Two toothed belts in a robot's wrist each join a motor to a reducer or shaft at a ratio of one to one, and all four shaft ends are alike. Each is 14 mm across and 24 mm long from its shoulder, with a key 5 mm wide standing 2 mm proud and an M5 thread in the end. The belts are HTD 5M, 9 mm wide, 450 and 580 mm long; their middle runs 19 mm from the shoulder, and the shaft centres are 145 and 210 mm apart. The highest torque is 2.5 N m and the highest speed 4,440 rpm, with frequent reversals. A cover keeps the space dry. At four a robot, 1,200 are needed a year.

Belt length and centre distance fix the teeth: (450 − 2 × 145) ÷ 5 = 32, and the longer belt gives the same. One pulley therefore serves all four places. The belt force is 2.5 ÷ 0.0255 m = 98 N, so aluminium 6061-T6 is strong enough, and its low inertia helps the motor reverse.

It is turned and reamed, then the grooves are milled and the keyway is broached. At 1,200 a year a moulding or sintering tool is hard to justify.

The toothed rim is 11 mm wide, which leaves the belt 1 mm each side. One 56 mm flange is turned on. A loose washer of the same diameter under the end screw makes the other, so the grooves are open at that end. The turned flange closes them at the inner end, where a hob or disc cutter would run into it. They are therefore milled from the open end with a 3 mm end mill parallel to the axis, which fits the 1.6 mm root radius and reaches the 11 mm to the flange. The length is 24.5 mm, 0.5 mm more than the shaft, so that the screw clamps the pulley. A 26 mm hub fills the space back to the shoulder.

The model, in build123d:

```python
"""Pulley."""

import math
from dataclasses import dataclass
from build123d import *

WAYS = {"+X": (1, 0, 0), "-X": (-1, 0, 0), "+Y": (0, 1, 0), "-Y": (0, -1, 0), "+Z": (0, 0, 1), "-Z": (0, 0, -1)}
CUT = Mode.SUBTRACT


def polar(radius, angle, centre=(0, 0)):
    return centre[0] + radius * math.cos(math.radians(angle)), centre[1] + radius * math.sin(math.radians(angle))


def spot(axis, at, centre=(0, 0)):
    """The point at `at` on an axis; centre holds the other two coordinates in the order x, y, z."""
    point = list(centre)
    point.insert("XYZ".index(axis[-1]), at)
    return Vector(*point)


def facing(axis, at, centre=(0, 0)):
    return Plane(spot(axis, at, centre), x_dir=(0, 1, 0) if axis[-1] == "X" else (1, 0, 0), z_dir=WAYS[axis])


def across(axis, at):
    """The sketch plane whose u and v are the other two coordinates."""
    return facing({"X": "+X", "Y": "-Y", "Z": "+Z"}[axis[-1]], at)


def outline(*points):
    """A closed outline through (u, v) or (u, v, corner radius)."""
    with BuildSketch() as sketch:
        make_face(Wire.make_polygon([p[:2] for p in points]).edges())
        for u, v, radius in (p for p in points if len(p) == 3):
            fillet(sketch.vertices().sort_by_distance((u, v, 0))[0], radius)
    return sketch.sketch


def hull(*circles):
    """The outline that a cord takes round circles (u, v, radius), listed anticlockwise."""
    following = [*circles[1:], circles[0]]
    leaves = [math.degrees(math.atan2(b[1] - a[1], b[0] - a[0]) - math.acos((a[2] - b[2]) / math.dist(a[:2], b[:2]))) for a, b in zip(circles, following)]
    with BuildSketch() as sketch:
        with BuildLine():
            for k, (a, b) in enumerate(zip(circles, following)):
                if a[2]:
                    CenterArc(a[:2], a[2], leaves[k - 1], (leaves[k] - leaves[k - 1]) % 360)
                Line(polar(a[2], leaves[k], a), polar(b[2], leaves[k], b))
        make_face()
    return sketch.sketch


def disc(d, *centres):
    with BuildSketch() as sketch:
        with Locations(*centres or [(0, 0)]):
            Circle(d / 2)
    return sketch.sketch


def tile(width, height, radius=0, *centres, angle=0):
    with BuildSketch() as sketch:
        with Locations(*centres or [(0, 0)]):
            if radius:
                RectangleRounded(width, height, radius, rotation=angle)
            else:
                Rectangle(width, height, rotation=angle)
    return sketch.sketch


def prism(sketch, axis, start, end, draft=0, mode=Mode.ADD):
    """Extrudes a sketch along an axis; with draft it narrows toward the end."""
    plane = facing(("+" if end > start else "-") + axis, start)
    if plane.y_dir != across(axis, start).y_dir:
        sketch = sketch.mirror(Plane.XZ)
    faces = [face if face.normal_at().Z > 0 else -face for face in sketch.faces()]
    solid = plane * extrude(faces, abs(end - start), taper=draft, mode=Mode.PRIVATE)
    return solid if mode == Mode.PRIVATE else add(solid, mode=mode)


def spun(section, axis="Z", centre=(0, 0), mode=Mode.ADD):
    """Revolves a half section, a sketch or points (radius, place on the axis), about an axis."""
    section = outline(*section) if isinstance(section, (list, tuple)) else section
    solid = facing("+" + axis, 0, centre) * revolve(Plane.XZ * section, Axis.Z, mode=Mode.PRIVATE)
    return solid if mode == Mode.PRIVATE else add(solid, mode=mode)


def stepped(*steps, edge=0.0):
    """One side of a turned section from steps (diameter, from, to); edge breaks the outer corners, a negative one those of a bore."""
    points = []
    for k, (d, start, end) in enumerate(steps):
        proud = [edge and (not 0 <= n < len(steps) or (d - steps[n][0]) * edge > 4 * edge * edge) for n in (k - 1, k + 1)]
        points += [(d / 2 - edge, start), (d / 2, start + abs(edge))] if proud[0] else [(d / 2, start)]
        points += [(d / 2, end - abs(edge)), (d / 2 - edge, end)] if proud[1] else [(d / 2, end)]
    return points


def turned(outside, inside=None):
    """The half section between an outside and a bore, both listed upward."""
    return [*outside, *(inside or [(0, outside[0][1]), (0, outside[-1][1])])[::-1]]


EDGE = 0.5  # lead-in chamfer of the turned corners
KEYS = {14: (5, 5, 3), 19: (6, 6, 3.5), 22: (6, 6, 3.5), 35: (10, 8, 5)}  # DIN 6885: width, height, depth in the shaft
PULLEY_TEETH = 32
PULLEY_D, PULLEY_FLANGE_D, PULLEY_LENGTH, PULLEY_FACE = 49.8, 56, 24.5, 11


@dataclass(frozen=True)
class Keyway:
    """A keyway on +X for a shaft of diameter d."""

    d: float
    start: float
    end: float

    @property
    def width(self):
        return KEYS[self.d][0]

    @property
    def floor(self):
        return self.d / 2 - KEYS[self.d][2]

    @property
    def top(self):
        return self.floor + KEYS[self.d][1] + 0.3

    @property
    def place(self):
        return Pos(self.floor, 0, (self.start + self.end) / 2)


def broach(key):
    prism(tile(key.top, key.width, 0, (key.top / 2, 0)), "Z", key.start, key.end, mode=CUT)


def turn(outside, inside=()):
    """Revolves steps (diameter, from, to), with lead-in chamfers; without bore steps the piece is solid."""
    spun(turned(stepped(*outside, edge=EDGE)))
    for step in inside:
        prism(disc(step[0]), "Z", *step[1:], mode=CUT)
    for k, (d, start, end) in enumerate(inside):
        for at, way, neighbour in ((start, 1, k - 1), (end, -1, k + 1)):
            opens = inside[neighbour][0] > d + 4 * EDGE if 0 <= neighbour < len(inside) else at in (outside[0][1], outside[-1][2])
            if opens:
                spun([(0, at), (d / 2 + EDGE, at), (d / 2, at + way * EDGE), (0, at + way * EDGE)], mode=CUT)


PULLEY_RIM = PULLEY_LENGTH - PULLEY_FACE
PULLEY_OUTSIDE = [(26, 0, PULLEY_RIM - 2), (PULLEY_FLANGE_D, PULLEY_RIM - 2, PULLEY_RIM), (PULLEY_D, PULLEY_RIM, PULLEY_LENGTH)]
PULLEY_INSIDE, PULLEY_KEYWAY = [(14, 0, PULLEY_LENGTH)], Keyway(14, 0, PULLEY_LENGTH)
GROOVE_DEPTH, GROOVE_ROOT, GROOVE_FLARE, GROOVE_TIP = 2.2, 1.6, 6, 0.48  # HTD 5M (ISO 13050): depth, root radius, flank angle, tip radius
GROOVE_R = PULLEY_D / 2 - GROOVE_DEPTH + GROOVE_ROOT


def pulley_teeth():
    """The toothed rim, with a groove on +X."""
    groove = hull((0, 0, GROOVE_ROOT), (GROOVE_DEPTH, 0, GROOVE_ROOT + GROOVE_DEPTH * math.sin(math.radians(GROOVE_FLARE))))
    with BuildSketch() as rim:
        Circle(PULLEY_D / 2)
        with PolarLocations(GROOVE_R, PULLEY_TEETH):
            add(groove, mode=CUT)
        fillet(rim.vertices().filter_by(lambda v: math.hypot(v.X, v.Y) > PULLEY_D / 2 - 0.01), GROOVE_TIP)
    return rim.sketch


gaps = disc(PULLEY_FLANGE_D) - pulley_teeth()
with BuildPart() as pulley:
    turn(PULLEY_OUTSIDE, PULLEY_INSIDE)
    prism(gaps, "Z", PULLEY_RIM, PULLEY_LENGTH, mode=CUT)
    broach(PULLEY_KEYWAY)

result = pulley.part
```
